Mains parts on a circuit board lie close to an earthed steel tray and must be insulated from it. Millimetres from the case's front left lower corner, which is 1 left of the tray's own: x right, y inward, z up.

- Tray, inner faces: floor z 1, left wall x 2 and 13 high, right wall x 85.3 with a flange at z 36.1. Inside bend radius 1.
- Board: x 3.4 to 83.5, underside z 5, screw heads down to z 2.6. Mains parts lie between y 32 and 173.
- Standoffs, 4.2 diameter: (9, 37), (78, 37), (7, 115.3), (52, 114.5), and two at y 184.
- A spring strip covers the right wall from z 11.4 to 26.6 as far as y 70 and must move freely.
- An earth washer reaches y 30.
- It goes in before the board, which then keeps it there. Flame rating V0.
- 500,000 a year.

The board's edges are only 1.4 and 1.8 mm from the walls, so floor and both sides need cover. One piece of 0.25 mm polycarbonate film, V0, does it: die-cut flat, then folded hot into a U.

- It runs from y 31 to 178, just clear of the earth washer and 5 past the last mains part. The two standoffs at y 184 are beyond its end.
- The left side reaches z 14, 1 above the steel wall, so the wall's cut edge is covered. The right side reaches z 35.1, under the flange.
- Folds with an outside radius of 1.25 sit in the tray's 1 mm bends without standing off the floor.
- Up to y 71 the right side stops at z 10.4, 1 below the spring strip.
- Four 5 mm holes drop over the standoffs and locate the film, so it needs no adhesive.
- Under the screw heads 1.35 stays free.

The model, in CadQuery:

```python
"""Liner."""

import cadquery as cq

W = 86.3
H = 38.1
T = 1  # sheet
K = 2 * T  # outside radius of the tray's bends
MID = 19  # mid-height of the spring strip
LOW_WALL = 13  # top of the tray's left wall; the board comes in over it
FILM = 0.25  # liners
LINER_Y = (31, 178)
LEAF_H = 15.2
LEAF_END = 70
BOARD_SCREWS = [(9, 37), (78, 37), (7, 115.3), (52, 114.5), (9, 184), (74, 184)]

top = H - T - K
R = 1.25  # outside radius of the liner's bends

liner = (
    cq.Workplane("XZ", origin=(0, LINER_Y[0], 0))
    .moveTo(K, LOW_WALL + 1)
    .lineTo(K, T + R)
    .tangentArcPoint((K + R, T), relative=False)
    .lineTo(W - T - R, T)
    .tangentArcPoint((W - T, T + R), relative=False)
    .lineTo(W - T, top)
    .lineTo(W - T - FILM, top)
    .lineTo(W - T - FILM, T + R)
    .tangentArcPoint((W - T - R, T + FILM), relative=False)
    .lineTo(K + R, T + FILM)
    .tangentArcPoint((K + FILM, T + R), relative=False)
    .lineTo(K + FILM, LOW_WALL + 1)
    .close()
    .extrude(LINER_Y[0] - LINER_Y[1])
)

# room for the spring strip
leaf_room = cq.Workplane("XY", origin=(W - K, 0, MID - LEAF_H / 2 - 1)).box(
    K, LEAF_END + 1, H, centered=False
)
screw_holes = cq.Workplane("XY").pushPoints(BOARD_SCREWS[:4]).circle(5 / 2).extrude(2 * K)

result = liner.cut(leaf_room).cut(screw_holes)
```
